Dirt thrown up by a drive wheel must not reach the circuit boards above it. Please design a cover for the wheel's opening in the base plate, 400 a year.

Measure from the plate's top face, the wheel's middle plane and its axle. The tyre is 160 mm across and 40 wide; its axle lies 30 below the plate's top and can rise by 9, which also swings it 3 forward. The opening is 176 long and reaches 35 inboard and 25 outboard of the middle plane; beside the axle it runs on into the motor's open window. Two M5 threads sit in the middle plane, 106 ahead of and behind the axle. The plate ends 36 outboard. Inboard, moving screw heads come to within 35 of the middle plane, so stay clear of them. Above the plate 120 mm is free. The cover carries no load, but the tyre must never touch it.

The cover is a hood that follows the tyre. Inside it has a radius of 92 mm and stands 70 mm above the plate. With the wheel at its highest, the tyre's top is at 59, which leaves 11 mm. The axle has then swung 3 mm forward, so the least gap is 9 mm, at the hood's front.

Thermoforming suits a thin, open shape in this number: 3 mm ABS sheet, about 2 mm after drawing. It asks for draft and round edges. The sides lean in by 3 degrees, from 53 mm apart at the plate to about 46 at the top, and the inside edges have a 6 mm radius. At the highest wheel position the sides still pass the tyre by 3 mm.

A flat flange, 64 x 232 mm, is left round the hood when it is routed out, with two 5.5 mm holes over the plate's threads. Its half width of 32 mm stays 3 mm clear of the moving screw heads inboard and 4 mm inside the plate's edge. The price is a 3 mm slit along the opening's inboard edge, and the motor's window beside it stays open.

The part in FreeCAD (millimetres):

```python
"""Wheel guard."""

import math

import FreeCAD as App
import Part
from FreeCAD import Vector

CLEAR = {3: 3.4, 4: 4.5, 5: 5.5, 6: 6.6, 8: 9}  # ISO 273 clearance holes
GUARD_R, GUARD_W, GUARD_RISE, GUARD_T, GUARD_FLANGE, GUARD_PITCH = 92, 54, 70, 2, (64, 232), 212


def guard_form(grow=0.0):
    """A drum with drafted sides over the wheel, grown outward."""
    bottom = GUARD_W / 2 + grow
    top = bottom - GUARD_R / math.tan(math.radians(87))
    y = -2 * GUARD_R
    profile = Part.makePolygon([
        Vector(-bottom, y, -10),
        Vector(bottom, y, -10),
        Vector(top, y, GUARD_R - 10),
        Vector(-top, y, GUARD_R - 10),
        Vector(-bottom, y, -10),
    ])
    hood = Part.Face(profile).extrude(Vector(0, 4 * GUARD_R, 0))
    drum = Part.makeCylinder(GUARD_R + grow, 2 * GUARD_W)
    drum.Placement = App.Placement(
        Vector(-GUARD_W, 0, GUARD_RISE - GUARD_R), App.Rotation(Vector(0, 1, 0), 90)
    )
    hood = hood.common(drum).Solids[0]
    return hood.makeFillet(6 + grow, [e for e in hood.Edges if isinstance(e.Curve, Part.Ellipse)])


length, width = GUARD_FLANGE
upper = Part.makeBox(2 * length, 2 * width, 2 * GUARD_R, Vector(-length, -width, 0))
guard = guard_form(GUARD_T).common(upper)

flange = Part.makeBox(length, width, GUARD_T, Vector(-length / 2, -width / 2, 0))
flange = flange.makeFillet(8, [e for e in flange.Edges if abs(e.Length - GUARD_T) < 1e-6])
for y in (-GUARD_PITCH / 2, GUARD_PITCH / 2):
    flange = flange.cut(Part.makeCylinder(CLEAR[5] / 2, GUARD_T + 2, Vector(0, y, -1)))

guard = guard.fuse(flange).removeSplitter()
guard = guard.cut(guard_form())

result = guard
Part.show(result)
```
